One end plate has to serve three jobs on a bolted weight rack, 14,000 a year in all. It is welded square to the end of a tube and bolted flat against an upright 75 mm wide. Datum is the plate's centre, where the tube's axis meets it.

The tubes are a 50 mm square one, a box 50 mm wide and 75 mm tall, and a 48 mm round storage post. A 76 mm rubber collar sits round the post, against the plate. Two M12 bolts go through on the vertical centre line, 60 mm above and below the datum, with 24 mm washers.

The worst load is 0.5 kN·m of bending from the square tube, taken in the vertical plane. The far ends of all three tubes may be closed, and the assembly is painted after welding. Used indoors.

The plate bends between tube and bolt. Below the tube it is too limber to pivot on its own lower edge, so it pivots under the square tube's lower edge, 85 mm from the upper bolt, and 0.5 kN·m pulls that bolt with 5.9 kN. The bolt lies 35 mm from the square tube's edge, so the plate carries 206 N·m. At 70 × 8 mm that is 276 MPa by the elastic sum, past S235's yield of 235, so the plate's surface yields at the full load and may keep a slight set. The whole section gives way only at 70 × 8² / 4 × 235, or 263 N·m, so the plate holds. At 6 mm it would give way at 148 N·m.

A width of 70 mm stays within the upright's face. A height of 150 mm leaves 15 mm beyond the bolt centres. The collar clears the washers by 10 mm.

The bolt holes are 13.5 mm. A third hole of the same size in the centre vents and drains the closed tube. Corners are rounded to 5 mm.

One plain laser-cut blank with no top or bottom suits all three tubes, and can't be welded on upside down.

The model, in CadQuery:

```python
"""Flange."""

import cadquery as cq

THICK = 8
EDGE_R = 5                              # corners of the plate
BOLT_HOLE = 13.5
BOLT_PITCH = 120
BOLT_PAIR = (-BOLT_PITCH / 2, BOLT_PITCH / 2)
FLANGE_W, FLANGE_H = 70, 150
FLANGE_BOLTS = [(0, y) for y in BOLT_PAIR]
holes = [(0, 0), *FLANGE_BOLTS]

result = (
    cq.Workplane("XY")
    .rect(FLANGE_W, FLANGE_H)
    .extrude(THICK)
    .edges("|Z")
    .fillet(EDGE_R)
    .faces(">Z")
    .workplane(origin=(0, 0, THICK))
    .pushPoints(holes)
    .hole(BOLT_HOLE)
)
```
